A linear-motor lane lies on a road in all weathers. Each stator looks up through a window in a flat aluminium plate, and a thin plastic pad covers the window. This part keeps water out between the two.

- Window: 111.6 x 475.6 mm, with its corners cut off at 45° by about 34 mm.
- Pad flange: 124 x 488 mm on the same centre, corners cut by about 37 mm. Its flat underside reaches inward to about the window's edge.
- Clamps along 400 mm of both long sides hold the flange 1.0 mm above the plate. The short ends are not clamped.
- The pad grows and shrinks in the sun and must stay free to do so.
- It must stay in place while the pad is laid on.
- 160 a year.

The joint is a flat ring about 6 mm wide with a fixed gap of 1.0 mm, under a thin pad that cannot press hard. That asks for something soft, so I use closed-cell EPDM foam, which does not soak up water.

At 1.5 mm free thickness the clamps squeeze it by a third. The ring follows the flange outside, 124 x 488 mm, and the window inside. That makes it 6.2 mm wide all round, and nothing hangs into the stator's room. The corners follow the same 45° cuts, with radii of 12 mm outside and 5.8 mm inside.

One face is self-adhesive and holds the ring on the plate. The foam can shear a little as the pad expands. It is laser-cut from sheet in one piece, so there is no butt joint to leak. The weak spots are the short ends, where only the pad's own stiffness presses; they need a water test.

The model, in FreeCAD:

```python
"""Pad gasket."""

import math

import FreeCAD as App
import Part
from FreeCAD import Vector

LID_SEAL = (4, 1.5)
PAD_L = 480
PAD_W = 116
PAD_CORNER = 35
PAD_WALL = 2.2
PAD_FLANGE = 4


def mirrored(half):
    """A closed outline from its right half."""
    return half + [(-x, y) for x, y in reversed(half)]


def rounded(points, radius):
    """A face in XY with its corners rounded."""
    corners = [Vector(x, y, 0) for x, y in points]
    arcs = []
    for i, corner in enumerate(corners):
        back = (corners[i - 1] - corner).normalize()
        ahead = (corners[(i + 1) % len(corners)] - corner).normalize()
        half_angle = back.getAngle(ahead) / 2
        setback = radius / math.tan(half_angle)
        middle = corner + (back + ahead).normalize() * (radius / math.sin(half_angle) - radius)
        arcs.append((corner + back * setback, middle, corner + ahead * setback))
    edges = []
    for i, (start, middle, end) in enumerate(arcs):
        edges.append(Part.Arc(start, middle, end).toShape())
        edges.append(Part.LineSegment(end, arcs[(i + 1) % len(arcs)][0]).toShape())
    return Part.Face(Part.Wire(edges))


def pad_outline(grow):
    """Plan of a pad at its foot, grown or shrunk all round."""
    x, y, corner = PAD_W / 2 + grow, PAD_L / 2 + grow, PAD_CORNER + grow * (2 - 2 ** 0.5)
    points = mirrored([(x - corner, -y), (x, corner - y), (x, y - corner), (x - corner, y)])
    return rounded(points, 8 + grow)


height = Vector(0, 0, LID_SEAL[1])
gasket = pad_outline(PAD_FLANGE).extrude(height).cut(pad_outline(-PAD_WALL).extrude(height))

result = gasket
Part.show(result)
```
